The floor of a 34 kg benchtop plate reader closes its mains bay from below and behind. Positions in mm run from the instrument's middle: x right, y back, z up from the bench.
- Underside at z = 9. M5 screws join feet and posts at (-168, -182), (178, -221) and (±178, 251).
- Power supply: M3 at (±58.5, 121.5) and (±58.5, 198.5).
- Rear face at y = 275, up to z = 167: C14 inlet with switch and fuse at x = -140, nine-pin D-sub at 20, 60 mm fan at 120, all at z = 90.
- Housing walls: inner faces at x = ±205, lower edges at z = 22.5. The front wall's inner face bows from y = -242 at the sides to -264 in the middle; its lower edge is at z = 10. Screws: M4 at (±150, -228), M3 from the front at (123, -250, 23).
- Hand recesses: y = 122 to 242, in to x = ±184. Their roofs need M4 at (±176, 137) and (±176, 227).
- Inner wall: M4 at x = -150, 0, 150, y = 82.
- Air enters from below; fingers can't.
- M4 earth stud.
- Ethanol wiping; 200 a year.

Floor and rear wall are one piece of 2 mm DC01 steel, laser cut and folded, so inlet, socket and fan sit on the same earthed metal as the supply. Powder coat protects it.

The floor ends at x = ±195, 10 mm short of the housing. Two long flanges on each side fill most of that gap and rise to z = 40, which is 17.5 mm above the housing's edge. Their outer faces stand at x = ±204. At ±205 they would lie right on the housing's walls, with no room for the coat or for the scatter of the folds. A small front tab takes a clinch nut for the M3 screw.

Nine millimetres under the floor is too low for fingers, so its edge steps in to x = ±184 at the hand recesses.

Air comes in through 23 slots of 70 x 4.5 mm. A 12 mm test finger can't enter, yet they open 71 cm², about 2.5 times the area of the 60 mm fan.

The front edge has a flat lip out to y = -253, from x = -130 to 110, which leaves 11 mm. Straight at y = -240, the edge would end up to 24 mm short of the bowed front wall, and a finger fits there once the front is lifted. Beyond the lip's ends, the front tab and the housing's 20 mm wide heels at x = ±150 leave 11 mm at most.

The front flange on each side starts at y = -224, to keep fingers out there too. Without a flange, the way in between the floor's edge and the housing's is 10 mm wide and 11.5 mm high, so √(10² + 11.5²) = 15 mm on the slant.

The earth stud's M4 thread is cut in the sheet and masked from the coat. Its 2 / 0.7 = 2.9 turns hold the stud until a nut locks it.

The part in FreeCAD (millimetres):

```python
"""Base."""

import math
import FreeCAD as App
import Part
from FreeCAD import Vector


def grid(x, y, dx, dy):
    return sorted({(x + i * dx / 2, y + j * dy / 2) for i in (-1, 1) for j in (-1, 1)})


HALF = 210
REAR = 275
WALL = 5
HEM_SIDE = 22.5
HEEL_BOLTS = grid(0, -228, 300, 0)
SIDE_BOLT, FRONT_BOLT = (182, 77), (123, -250, 23)
FOOT_H, BASE_T, BASE_HALF, INNER = 9, 2, 195, HALF - WALL
FLOOR = FOOT_H + BASE_T
HOLD_X = 184
HOLD_HALF = 60
BRACKET_BOLTS = grid(176, 0, 0, 90)
FLANGES = [(INNER - 1, -224, -33, 40), (INNER - 1, -22, 121, 40), (200, 244, 266, 30)]  # x, from y, to y, top; the long ones stand 1 off the housing
REAR_JOINT = 167
POSTS = [(-168, -182), (178, -221), *grid(0, 251, 356, 0)]  # each over a foot
SUPPLY_BOLTS = grid(0, 160, 117, 77)
EARTH = (-150, 170)
INLET, SOCKET, BAY_FAN = (-140, 90), (20, 90), (120, 90)  # x, z on the rear flange
VENTS = [(x, -90) for x in range(-132, 133, 12)]
GUARD_BOLTS = [(x, 82) for x in (-150, 0, 150)]
CLEAR = {3: 3.4, 4: 4.5, 5: 5.5}
UP = Vector(0, 0, 1)


def at(x, y, z, turn=0):
    """A place turned about the vertical."""
    return App.Placement(Vector(x, y, z), App.Rotation(UP, turn)).toMatrix()


def on(z, points):
    return [Vector(x, y, z) for x, y in points]


def round_uprights(block, r):
    return block.makeFillet(r, [e for e in block.Edges if e.BoundBox.ZLength > 0.001])


def slab(x0, x1, y0, y1, z0, z1, r=0):
    """A block between limits, its upright edges rounded by r."""
    block = Part.makeBox(abs(x1 - x0), y1 - y0, z1 - z0, Vector(min(x0, x1), y0, z0))
    return round_uprights(block, r) if r else block


def rods(places, d, length, way=Vector(0, 0, -1)):
    """Cylinders that run in from each place."""
    return [Part.makeCylinder(d / 2, length, place, way) for place in places]


def slot(length, width):
    """A slot along x, as deep as the sheet."""
    r = width / 2
    a = length / 2 - r
    outline = Part.Wire([
        Part.LineSegment(Vector(-a, -r, 0), Vector(a, -r, 0)).toShape(),
        Part.Arc(Vector(a, -r, 0), Vector(a + r, 0, 0), Vector(a, r, 0)).toShape(),
        Part.LineSegment(Vector(a, r, 0), Vector(-a, r, 0)).toShape(),
        Part.Arc(Vector(-a, r, 0), Vector(-a - r, 0, 0), Vector(-a, -r, 0)).toShape(),
    ])
    return Part.Face(outline).extrude(Vector(0, 0, BASE_T))


def grille(x, y, d):
    """Slots over a fan, too narrow for a finger."""
    rows = range(-int(d / 14 - 0.5) * 7, int(d / 2), 7)
    return [slot(round(2 * math.sqrt((d / 2) ** 2 - v * v)), 4.5).translated(Vector(x, y + v, 0)) for v in rows if abs(v) < d / 2 - 3]


def make_flange(width, reach, height, t=BASE_T):
    """A strip that runs along +x to x = 0 and is bent up there, at a radius of one thickness."""
    def p(x, z):
        return Vector(x, -width / 2, z)

    c = math.sqrt(0.5)
    side = Part.Wire([
        Part.LineSegment(p(-reach, 0), p(-2 * t, 0)).toShape(),
        Part.Arc(p(-2 * t, 0), p(-2 * t + 2 * t * c, 2 * t - 2 * t * c), p(0, 2 * t)).toShape(),
        Part.LineSegment(p(0, 2 * t), p(0, height)).toShape(),
        Part.LineSegment(p(0, height), p(-t, height)).toShape(),
        Part.LineSegment(p(-t, height), p(-t, 2 * t)).toShape(),
        Part.Arc(p(-t, 2 * t), p(-2 * t + t * c, 2 * t - t * c), p(-2 * t, t)).toShape(),
        Part.LineSegment(p(-2 * t, t), p(-reach, t)).toShape(),
        Part.LineSegment(p(-reach, t), p(-reach, 0)).toShape(),
    ])
    return Part.Face(side).extrude(Vector(0, width, 0))


def d_shape(width, height):
    """Opening for a D-sub shell, its long side toward -y."""
    low = (width + 1) / 2
    high = low - height / math.tan(math.radians(80))
    corners = [(-low, -height / 2), (low, -height / 2), (high, height / 2), (-high, height / 2), (-low, -height / 2)]
    shape = Part.Face(Part.makePolygon(on(0, corners))).extrude(Vector(0, 0, BASE_T))
    return round_uprights(shape, 2.6)


def on_rear(points):
    return [Vector(x, REAR, z) for x, z in points]


REAR_SCREWS = on_rear(grid(*INLET, 40, 0) + grid(*SOCKET, 25, 0))
BRACKET_HOLES = [(s * x, SIDE_BOLT[0] + s * y) for s in (-1, 1) for x, y in BRACKET_BOLTS]

base = slab(-BASE_HALF, BASE_HALF, -240, REAR - 8, FOOT_H, FLOOR, 8)
base = base.fuse(slab(-130, 110, -253, -230, FOOT_H, FLOOR, 3))  # lip that keeps fingers out behind the bowed front wall
base = base.fuse(make_flange(2 * INNER - 1, 20, REAR_JOINT - FOOT_H).transformed(at(0, REAR, FOOT_H, 90)))
flanges = []
for s in (-1, 1):
    base = base.cut(slab(s * HOLD_X, s * HALF, SIDE_BOLT[0] - HOLD_HALF, SIDE_BOLT[0] + HOLD_HALF, FOOT_H, FLOOR, 4))
    base = base.cut(slab(s * BASE_HALF, s * HALF, SIDE_BOLT[0], REAR, FOOT_H, HEM_SIDE))
    flanges += [make_flange(y1 - y0, 20, top - FOOT_H).transformed(at(s * x, (y0 + y1) / 2, FOOT_H, 90 - 90 * s)) for x, y0, y1, top in FLANGES]
flanges.append(make_flange(16, 20, FRONT_BOLT[2] + 8 - FOOT_H).transformed(at(*FRONT_BOLT[:2], FOOT_H, -90)))
base = base.multiFuse(flanges).removeSplitter()

base = base.cut([slot(70, 4.5).transformed(at(x, y, FOOT_H, 90)) for x, y in VENTS])

# openings in the rear flange, drawn flat and then stood up
openings = grille(*BAY_FAN, 57)
x, z = INLET
openings.append(slab(x - 27.5 / 2, x + 27.5 / 2, z - 47.5 / 2, z + 47.5 / 2, 0, BASE_T, 2))  # IEC 60320 C14 inlet
openings.append(d_shape(20.5, 11.6).transformed(at(*SOCKET, 0, 180)))  # D-sub 9, IEC 60807-3 shell E
rear_plane = App.Placement(Vector(0, REAR, 0), App.Rotation(Vector(1, 0, 0), 90)).toMatrix()
base = base.cut([opening.transformed(rear_plane) for opening in openings])

holes = rods(on(FLOOR, POSTS), CLEAR[5], BASE_T)
holes += rods(on(FLOOR, SUPPLY_BOLTS), CLEAR[3], BASE_T)
holes += rods(on(FLOOR, GUARD_BOLTS + HEEL_BOLTS), CLEAR[4], BASE_T)
holes += rods(on(FLOOR, [EARTH]), 4, BASE_T)  # the earth stud is screwed through this masked thread, then locked
holes += rods(on_rear(grid(*BAY_FAN, 50, 50)), CLEAR[4], BASE_T, Vector(0, -1, 0))
holes += rods(REAR_SCREWS, CLEAR[3], BASE_T, Vector(0, -1, 0))
holes += rods(on(FLOOR, BRACKET_HOLES), CLEAR[4], BASE_T)
holes += rods([Vector(*FRONT_BOLT) - Vector(0, 8, 0)], 4.2, 11, Vector(0, 1, 0))  # for a clinch nut
base = base.cut(holes)

result = base
Part.show(result)
```
